A screwdriver floats on a sprung slide, and I need the upright tube that houses its spring.

Heights count from the floating plate's top at rest. A 7.94 mm plunger stands on that plate, 128 high, and rises 12 mm with it. On the plunger sits a coil spring, 8 mm outside, set at 90 mm long. Its upper end bears on a stem with an M10 x 1.5 thread 52 mm long, which an operator screws in or out to set the force; a 4 mm lock ring then tightens down on the tube.

The tube is held in a fixed bracket with a 14.5 mm bore, from height 43 to 71. Two M4 set screws press on it from one side, at heights 49 and 65. The spring pushes the stem, and so the tube, upward with up to 30 N, for every screw driven. Clean room air; 400 a year.

I start from thick-walled drawn tube in S355, 14.29 mm outside, which slides into the 14.5 mm bracket. It is turned and then nickel plated.

The bore is 8.5 mm. That guides both plunger and spring, and it is also the tapping size for M10, so the stem's thread is cut straight into the upper end, 45 mm deep. It leaves 2.1 mm of wall outside the thread.

The tube is 236 mm long, from height 17 to 253. Its lower end stays 5 mm above the plate at full lift. The spring's upper end is at 218, so the stem has 35 mm of thread engaged, and 10 mm of thread is left below it for more preload.

Friction alone shouldn't hold 30 N that comes back with every screw. A groove 5 mm wide, turned down to 13.3 mm at height 49, takes the lower set screw's point and locks the tube lengthwise.

CAD program (CadQuery, mm):

```python
"""Spring tube, upright, with z = 0 at its lower end, which is height 17.

TUBE_Z and HOLDER_Z count from a point 175 below the floating plate's top at rest.
"""

import cadquery as cq

TUBE_D = 14.287
TUBE_BORE = 8.5
TUBE_Z = (192, 428)
HOLDER_SCREW = (6, 8)
HOLDER_Z = 232
TUBE_GROOVE = (13.3, 5)
STEM_D = 10

TUBE_L, TUBE_TAP, GROOVE_AT = TUBE_Z[1] - TUBE_Z[0], 45, HOLDER_Z - HOLDER_SCREW[1] - TUBE_Z[0]

d, wide = TUBE_GROOVE
tube = (
    cq.Workplane("XY")
    .circle(TUBE_D / 2)
    .extrude(TUBE_L)
    .edges("<Z or >Z")
    .chamfer(0.5)
    .faces(">Z")
    .workplane()
    .cboreHole(TUBE_BORE, STEM_D, TUBE_TAP)
)

# the lower set screw holds it here against the spring
groove = (
    cq.Workplane("XY", origin=(0, 0, GROOVE_AT - wide / 2))
    .circle(TUBE_D)
    .circle(d / 2)
    .extrude(wide)
)

result = tube.cut(groove)
```
